- Connector panel on the front of a robot's foot; people plug cables into it by hand.
- Datum: x from the foot's centre line, z up from the table.
- Seat: flat, 71 high, 69.6 wide at the table and 67.1 at the top, with a rubber seal. M2.5 threads at x ±30.5, z 8 and 68.
- Jacks fixed to a board behind: two USB, 13.2 × 5.8, at (2.5, 61.5) and (18.7, 61.5); one double network jack, 30 × 13.4, at (10.6, 45.7).
- To be placed: two M15 sockets (18 flange, nut 17 across flats), an M16 button (17.8 flange, nut 19 across flats) and a 6.35 mm aerial jack (8.6 flange behind).
- Free behind the panel for these: x −27 to −6 from z 13 to 67, and x −6 to 27 from z 13 to 38.
- 1,500 a year; indoor dust and splashes.

The seat is flat and every opening goes straight through, so this is a laser-cut sheet: 2 mm 5052 aluminium, tumbled and painted. It measures 67 × 70.5. The width keeps it on the seat at its narrow top. The height is 0.5 less than the seat's, all of it at the lower edge: if that were level with the table, the screws' play of 0.2 would let it sit that much lower and lift the foot. The seal's designer is asked to cut the rubber 0.5 higher too, or it hangs out under the panel.

The board fixes the jacks at upper right. Their openings are 0.3 larger on each side, which leaves a 2.4 mm web between the USB ports. By themselves, these three openings don't keep splashes out: the 0.3 gaps are open, and so are the jacks. So a frame of closed-cell foam, 1.7 wide and 2 thick, is glued to the panel's painted back round each jack. The frame's hole is 1 smaller than the jack, so that it still grips by 0.2 on the loose side when the jack stands 0.3 off centre; it then reaches 1.2 past the jack, and two frames fit in the 3 mm between the USB jacks. Each jack without a cable gets a rubber plug.

Ordinary cable plugs don't seal their jacks either: the USB pair and the network pair each get a boot of soft silicone rubber over their plugs that closes on the panel round the openings. Its necks stretch over the plugs and are tied to the cables, which keeps it pressed on the panel; a neck stays shut until its tip is cut off for a cable. USB plugs with grips 8 high leave 4.8 mm above the network opening, enough for the two boots' rims of 2. Rubber plugs and boots come with the robot, and a jack left without them is open to splashes.

The round parts share what is left. Aerial, I/O socket and supply socket stand in one column at x −16.5, at z 62.5, 47.5 and 25. The socket nuts are 19.6 over their corners, so they fit the 21 mm free width. The button goes at (14.5, 25), under the network jack.

Round holes are 0.3 over their threads: 15.3, 16.3 and 6.65. Four 2.9 holes take the M2.5 screws.

The part in FreeCAD (millimetres):

```python
"""Panel."""

import FreeCAD as App
import Part
from FreeCAD import Vector

CLEARANCE = {2: 2.4, 2.5: 2.9, 3: 3.4, 4: 4.5, 5: 5.5}
PANEL_WIDTH = 67
PANEL_HEIGHT = 71  # from the table to the upper edge
PANEL_LIFT = 0.5  # from the table to the lower edge: the screws' play lets the panel sit 0.2 low
PANEL = 2
PANEL_SCREWS = [(x, z) for x in (-30.5, 30.5) for z in (8, 68)]
PANEL_SCREW = 2.5
ANTENNA_AT, IO_AT, SUPPLY_AT, BUTTON_AT = (-16.5, 62.5), (-16.5, 47.5), (-16.5, 25), (14.5, 25)  # (x, z)
USB_AT, USB, LAN_AT, LAN = [(2.5, 61.5), (18.7, 61.5)], (13.2, 5.8), (10.6, 45.7), (30, 13.4)  # USB A and two RJ45
SMA = 6.35
ROUND_SOCKET = 15
BUTTON = 16
CUT_PLAY = 0.3


def rounded_box(wide, high, deep, radius, corner):
    """A box with its four edges along z rounded."""
    box = Part.makeBox(wide, high, deep, corner)
    upright = [e for e in box.Edges if abs(e.Vertexes[0].Z - e.Vertexes[1].Z) > deep / 2]
    return box.makeFillet(radius, upright)


def make_panel():
    """x and y of this piece are x and z of the base; its face is at z = 0."""
    panel = rounded_box(PANEL_WIDTH, PANEL_HEIGHT - PANEL_LIFT, PANEL, 1, Vector(-PANEL_WIDTH / 2, PANEL_LIFT, -PANEL))
    bottom, depth = -PANEL - 1, PANEL + 2  # the cutters stand out on both sides
    cutters = []
    for places, d in (([ANTENNA_AT], SMA + CUT_PLAY), ([IO_AT, SUPPLY_AT], ROUND_SOCKET + CUT_PLAY), ([BUTTON_AT], BUTTON + CUT_PLAY), (PANEL_SCREWS, CLEARANCE[PANEL_SCREW])):
        for x, y in places:
            cutters.append(Part.makeCylinder(d / 2, depth, Vector(x, y, bottom)))
    for places, (wide, high) in ((USB_AT, USB), ([LAN_AT], LAN)):  # foam frames on the back seal these
        w, h = wide + 2 * CUT_PLAY, high + 2 * CUT_PLAY
        for x, y in places:
            cutters.append(rounded_box(w, h, depth, 0.5, Vector(x - w / 2, y - h / 2, bottom)))
    return panel.cut(cutters)


result = make_panel()
Part.show(result)
```
